Each joint of a swimming snake robot needs a watertight housing (36 a year) that withstands 0.5 bar of fresh water and passes 2.94 N m from its drive to the link behind. From the joint axis Z, with X ahead, a fork swings ±90° round it, with plates at Z −28.3 and 31.8 and a wall at X 36; the socket behind takes a 54 mm square rim ending at X −45, on a 50 mm neck, at any quarter turn. Inside go a drive on two wings (26 by 52.6 mm, centred at X −5, underside Z −18) and two upright 40 mm cards at Y ±22; through the walls go a 12 mm shaft with its 12/19/3 seal, 11 mm wire plugs at the rim's centre and at X −24.5, Y 16 in the floor, and a 66 mm lid with a 58/2 O-ring that turns home by 10°.

The housing needs many inside features and only a few exact fits. I sinter it in PA12, which forms ribs, card slots and coupling in one piece without a mould, then machine those fits and seal the pores.

The outline is a D, 70 mm wide: round ahead, so that the fork can swing with 1 mm to spare, and square behind for the coupling. Walls are 2.5 mm. At 0.5 bar the floor sees about 10 MPa, and up to 20 MPa where wire guides thin it to 1.8 mm.

The wings sit in a milled nest 52.7 mm wide, cut in the same set-up as the lid's 62 mm bore and the 14 mm shaft hole, because the nest centres the shaft in its seals. A 20° cone leads the O-ring into the bore. Two hooks hold the lid's front edge, and a screw boss holds its ear. Shallow recesses let a screwdriver lift the lid. Lock holes on all four sides of the rim allow any quarter turn.

The model, in CadQuery:

```python
"""Casing."""

import math
import cadquery as cq

SIDE = 70
PITCH = 89
HALF = SIDE / 2
PLAY = 0.3  # between sintered faces
SPIGOT, SPIGOT_END, SPIGOT_RIM, GROOVE, GROOVE_W = 54, -45, 4.8, 50, 3
SHOULDER = SPIGOT_END + SPIGOT_RIM + GROOVE_W
LOCK_X, LOCK_Z, LOCK_SEAT, LOCK_L = SPIGOT_END + SPIGOT_RIM / 2, 9, 32.5, 13
PILOT_S = 1.7
PILOT_L = 2.3
WALL, FLOOR, TOP, DECK = 2.5, -27.5, 31.2, 23.5  # wall thickness
BORE = 62
LID_D = 66
LID_T = 2.2
EAR_R = 37
EAR_ANGLE = 45
EAR_SCREW = -33.8
PRY_DEPTH = 1.3
PRY_W = 5
TONGUE_Z, HOOK_TIP, HOOK_R, HOOK_ANGLES = 29.8, 31.9, 3, (-15, 15)  # opposite its screw, the lid reaches under two hooks of the casing
LID_TURN = 10  # the lid is pressed in square, its notches passing the hooks, and is then turned home by so many degrees
LEAD_IN, LEAD_ANGLE = 1.8, 20  # machined cone ahead of an O-ring's bore; its mouth is 0.5 wider than the fitted ring
SEAL_D = 19
SEAL_W = 3
SHAFT_HOLE = 14
PLUG_D = 11
PLUG_L = 5.5
PLUG_FLANGE = 13
PLUG_FLANGE_T = 1.2
PLUG_BOSS = 17.5
FACE_SUNK, FLOOR_SUNK, FLOOR_PLUG = 1.5, 4.5, (-24.5, 16)
RIB_Y, RIB_W, RETAINER_SCREW = 26.7, 6, 28.8
LUG_Z = -8.5
WING_X, WING_Y, WING_T, WING_R, WING_SCREWS = (-18, 8), (20, 26.3), 8, 5, (15, 45)
WING_MID, WING_L = sum(WING_X) / 2, WING_X[1] - WING_X[0]
SUPPORT_T = 1.5
LEDGE = LUG_Z - WING_T - SUPPORT_T
NEST_DEPTH = 4
NEST_PLAY = 0.05
CARD_L, CARD_T, CARD_Y, CARD_TOP, POWER_H, CONTROLLER_H = 40, 1, 22, 21, 26, 20
AMP_W = 37.4
AMP_EAR = 6
AMP_SPACER = (4, 4)
AMP_RESTS = [(24, 10), (24, -10), (-22, -12)]
AMP_Z = LEDGE - AMP_SPACER[1] - CARD_T
RETAINER_Z = 20


def block(x, y, z):
    """A box between two values on each axis."""
    return cq.Workplane(origin=(min(x), min(y), min(z))).box(*(abs(b - a) for a, b in (x, y, z)), centered=False)


def post(d, z0, z1, at=(0, 0)):
    """A cylinder along Z."""
    return cq.Workplane(origin=(*at, z0)).circle(d / 2).extrude(z1 - z0)


def square_bar(side, radius, x0, x1):
    return cq.Workplane("YZ", origin=(x0, 0, 0)).rect(side, side).extrude(x1 - x0).edges("|X").fillet(radius)


def turned(profile):
    """A profile of (radius, z), revolved about Z."""
    return cq.Workplane("XZ").polyline(profile).close().revolve(360, (0, 0, 0), (0, 1, 0))


def ring_bore(depth, stock):
    """The bore for an O-ring 58 x 2 with its lead-in, from the mouth down."""
    r = BORE / 2 - stock
    return turned([(0, 0), (r + LEAD_IN * math.tan(math.radians(LEAD_ANGLE)), 0), (r, -LEAD_IN), (r, -depth), (0, -depth)])


def plug_seat(sunk):
    """The hole for a wire plug, from the wet face inward: bell mouth, shoulder for the flange, and the bore."""
    r, wide, shoulder, end = PLUG_D / 2, PLUG_FLANGE / 2 + PLAY, sunk + PLUG_FLANGE_T, sunk + PLUG_L + 5
    return turned([(0, 0), (wide + 0.6, 0), (wide, sunk), (wide, shoulder), (r + 0.4, shoulder), (r, shoulder + 0.6), (r, end), (0, end)])


def spigot():
    """The male coupling: a grooved square with lock holes on all four sides and a wire plug in its middle."""
    male = (
        square_bar(SPIGOT, 3, SPIGOT_END, SPIGOT_END + SPIGOT_RIM)
        .faces("|X").edges().chamfer(0.5)
        .union(square_bar(GROOVE, 3, SPIGOT_END + SPIGOT_RIM, SHOULDER))
        .cut(square_bar(GROOVE - 2 * WALL, 6, SPIGOT_END + SPIGOT_RIM, SHOULDER))
        .cut(square_bar(32, 3, SPIGOT_END + WALL, SHOULDER))
        .union(cq.Workplane("YZ", origin=(SPIGOT_END + 1, 0, 0)).circle(PLUG_BOSS / 2).extrude(FACE_SUNK + PLUG_L - 1))
        .cut(plug_seat(FACE_SUNK).rotate((0, 0, 0), (0, 1, 0), 90).translate((SPIGOT_END, 0, 0)))
    )
    pilots = (
        cq.Workplane("XZ", origin=(LOCK_X, -(LOCK_SEAT - LOCK_L - 0.7), 0))
        .pushPoints([(0, LOCK_Z), (0, -LOCK_Z)])
        .circle(PILOT_S / 2)
        .extrude(LOCK_L + 0.7)
    )
    for turn in (0, 90, 180, 270):
        male = male.cut(pilots.rotate((0, 0, 0), (1, 0, 0), turn))
    return male


def casing_plan(z0, z1, inset=0.0):
    """The casing's D-shaped outline, extruded between two heights."""
    r, back = HALF - inset, SHOULDER + inset
    return (
        cq.Workplane(origin=(0, 0, z0))
        .moveTo(0, r)
        .lineTo(back, r)
        .lineTo(back, -r)
        .lineTo(0, -r)
        .threePointArc((r, 0), (0, r))
        .close()
        .extrude(z1 - z0)
        .edges("|Z and <X")
        .fillet(5 - inset)
    )


def lid_room(z0, z1, grow):
    """The room for the lid: a disc with an ear toward the spigot."""
    angle = math.radians(EAR_ANGLE)
    apex = grow / math.sin(angle)
    x, y = apex - PITCH * math.cos(angle), PITCH * math.sin(angle)
    return (
        cq.Workplane(origin=(0, 0, z0))
        .polyline([(apex, 0), (x, y), (x, -y)])
        .close()
        .extrude(z1 - z0)
        .intersect(post(2 * (EAR_R + grow), z0, z1))
        .union(post(LID_D + 2 * grow, z0, z1))
    )


def card_slot(side, high):
    """The room of an upright card beside the drive."""
    return block((-CARD_L / 2 - PLAY, CARD_L / 2 + PLAY), (side * (CARD_Y - 0.2), side * (CARD_Y + CARD_T + 0.2)), (CARD_TOP - high, CARD_TOP + PLAY))


def nest(grow):
    """The milled room for the drive's wings, which centres the drive's shaft in the seals; its rim is a lead-in."""
    bottom, depth = LEDGE + NEST_PLAY - grow, NEST_DEPTH - 0.6
    plan = cq.Sketch().rect(WING_L + 2 * grow, 2 * (WING_Y[1] + grow)).vertices().fillet(WING_R + grow)
    rim = cq.Workplane(origin=(WING_MID, 0, bottom + depth)).placeSketch(plan).extrude(1, taper=-30)
    return cq.Workplane(origin=(WING_MID, 0, bottom)).placeSketch(plan).extrude(depth).union(rim)


stock = 0.0

inside = FLOOR + WALL
casing = casing_plan(FLOOR, TOP).faces("<Z").edges().chamfer(0.8)
room = casing_plan(inside, DECK, WALL)
ribs = [post(SEAL_D + 5, inside, AMP_Z - 0.3), post(PLUG_BOSS, inside, FLOOR + FLOOR_SUNK + PLUG_L, FLOOR_PLUG),
        *[post(5.5, inside, AMP_Z, at) for at in AMP_RESTS]]
for side, high in ((1, POWER_H), (-1, CONTROLLER_H)):
    ribs.append(block((-RIB_W / 2, RIB_W / 2), (side * RIB_Y, side * HALF), (inside, RETAINER_Z)))
    for end in (1, -1):
        foot, ledge = CARD_TOP - high, (WING_MID + end * (AMP_EAR / 2 + 1.2), WING_MID + end * (WING_L / 2 + WALL))
        ribs += [block(ledge, (side * y, side * (WING_Y[1] + WALL)), (inside, z))
                 for y, z in ((AMP_W / 2 + 0.5, LEDGE + stock), (WING_Y[0] + 0.5, LEDGE + NEST_DEPTH))]
        seat = block((end * (CARD_L / 2 - 1.5), end * (CARD_L / 2 + 2)), (side * (CARD_Y - 1.8), side * HALF), (foot - 2, foot + 5))
        ribs.append(seat.cut(card_slot(side, high)))
for rib in ribs:
    room = room.cut(rib)
casing = (
    casing.cut(room)
    .cut(square_bar(GROOVE - 2 * WALL, 6, SHOULDER, SHOULDER + WALL + 1))
    .union(spigot())
    .cut(nest(NEST_PLAY - stock))
)

# lid seat, with a lead-in for the O-ring, and pry recesses behind the ear and at its roots
seat = TOP - LID_T
casing = casing.cut(ring_bore(seat - DECK + 0.3, stock).translate((0, 0, seat)))
for side in (1, -1):
    casing = casing.cut(block((SHOULDER, SHOULDER + 4), (side * (10 - PRY_W), side * 11), (seat - PRY_DEPTH, TOP)))
    root = block((LID_D / 2, LID_D / 2 + PRY_W), (-PRY_W, PRY_W), (seat - PRY_DEPTH, TOP))
    casing = casing.cut(root.rotate((0, 0, 0), (0, 0, 1), side * (180 - EAR_ANGLE)))
for turn in (0, -LID_TURN):
    casing = casing.cut(lid_room(seat, TOP, PLAY).rotate((0, 0, 0), (0, 0, 1), turn))
casing = casing.cut(block((SHOULDER, SHOULDER + 2), (-11, 11), (seat, TOP)))
for angle in HOOK_ANGLES:
    hook = post(2 * HOOK_R, TONGUE_Z + PLAY, TOP, (HOOK_TIP + HOOK_R, 0)).rotate((0, 0, 0), (0, 0, 1), angle)
    casing = casing.union(hook.intersect(post(SIDE - 1, DECK, HALF)))
casing = casing.union(post(5, DECK - 3.2, DECK, (EAR_SCREW, 0))).cut(post(1.6, seat - 6.7, seat, (EAR_SCREW, 0)))

# floor: lip seal, wire plug and two wire guides
r, hole, shoulder = SEAL_D / 2 - stock, SHAFT_HOLE / 2 - stock, FLOOR + SEAL_W
casing = casing.cut(turned([(0, FLOOR), (SEAL_D / 2 + 0.3, FLOOR), (r, FLOOR + 0.5), (r, shoulder), (hole, shoulder), (hole, AMP_Z), (0, AMP_Z)]))
casing = casing.cut(plug_seat(FLOOR_SUNK).translate((*FLOOR_PLUG, FLOOR)))
guides = (
    cq.Workplane(cq.Plane(origin=(*FLOOR_PLUG, FLOOR), xDir=(-FLOOR_PLUG[0], -FLOOR_PLUG[1], 0), normal=(0, 0, 1)))
    .pushPoints([(10, 2), (10, -2)])
    .slot2D(14, 3)
    .extrude(0.7)
)
casing = casing.cut(guides)

# blind pilot holes
casing = casing.cut(cq.Workplane(origin=(WING_MID, 0, LEDGE - 7.5)).rarray(*WING_SCREWS, 2, 2).circle(PILOT_L / 2).extrude(7.5))
for side in (1, -1):
    casing = casing.cut(post(PILOT_S, RETAINER_Z - 6, RETAINER_Z, (0, side * RETAINER_SCREW)))

result = casing
```
